- Carries the pinion that turns a hoist's limit switch, and sets its distance from the gear on the drum's shaft.
- Datum: the pinion's axis and the top of a sheet hood.
- Pinion: 10 mm shaft, up to 340 rpm, lightly loaded. Its teeth end 8 mm below the datum; a coupling hub starts 30 mm above.
- Hood: a 26 mm hole on the axis, and M6 nuts 28 mm in front and behind. It is only sheet, so it places nothing accurately.
- Drum shaft: its 12 mm tip stands 8 mm above the hood, 30 mm to the right, which is the gears' true distance. Under load it leans up to 0.5 mm further away.
- Little chance to lubricate. 20 a year.

The hood cannot set the gears' centres, but the drum shaft's tip can. A 13 mm hole in the flange is centred 30.5 mm from the pinion. Pushed against the 12 mm tip, its near side gives 30 mm, and the tip still has 1 mm to lean away. The two screw holes are 8 mm for M6, so the housing can find that place before it is tightened.

Phosphor bronze lets the reamed 10 mm bore be the bearing itself. It is 37.7 mm long, nearly four diameters, which keeps the pinion upright. The ends stop just short of the teeth and the coupling hub and hold the pinion endwise with about 0.3 mm of play.

It is turned in one piece: a 19.9 mm spigot through the hood, an 80 x 8 mm flange wide enough for the tip's hole, and a 28 mm boss.

The part in CadQuery (millimetres):

```python
"""Pinion housing. z = 0 is the flange's face on the hood."""

import cadquery as cq

LEAD_IN = 0.5
DRUM_X = 125
PULLEY_H = 1093
PULLEY_L = 48
GEAR_H = PULLEY_H + PULLEY_L
MODULE = 1
GEAR_TEETH = 40
PINION_TEETH = 20
GEAR_W = 10
LIMIT_X = DRUM_X - MODULE * (GEAR_TEETH + PINION_TEETH) / 2
HOOD_H = 1157
HOOD_T = 3
HOOD_TOP = HOOD_H + HOOD_T
PINION_SHAFT, PINION_BOSS_D, PINION_SPIGOT, PINION_FLANGE_D, PINION_FLANGE_T, PINION_BOLTS = 10, 28, 20, 80, 8, 56
PILOT_D, PILOT_BORE = 12, 13  # the pinion's housing is pushed against the drum shaft's tip, which sets the gears' centres; under load the tip leans away in the bore
COUPLING_H = 1190

low, top = GEAR_H + GEAR_W + 1.2 - HOOD_TOP, COUPLING_H - 0.1 - HOOD_TOP

housing = (
    cq.Workplane("XY")
    .circle((PINION_SPIGOT - 0.1) / 2)
    .extrude(low)
    .union(cq.Workplane("XY").circle(PINION_FLANGE_D / 2).extrude(PINION_FLANGE_T))
    .union(cq.Workplane("XY").circle(PINION_BOSS_D / 2).extrude(top))
    .faces("<Z or >Z")
    .edges()
    .chamfer(LEAD_IN)
)
housing = housing.copyWorkplane(cq.Workplane("XY", origin=(0, 0, top))).hole(PINION_SHAFT)

flange_top = cq.Workplane("XY", origin=(0, 0, PINION_FLANGE_T))
housing = (
    housing.copyWorkplane(flange_top)
    .pushPoints([(DRUM_X - LIMIT_X + (PILOT_BORE - PILOT_D) / 2, 0)])
    .hole(PILOT_BORE)
)
housing = (
    housing.copyWorkplane(flange_top)
    .polarArray(PINION_BOLTS / 2, 90, 360, 2)
    .hole(8)  # wide, for M6: it finds its place on the pilot
)

result = housing
```
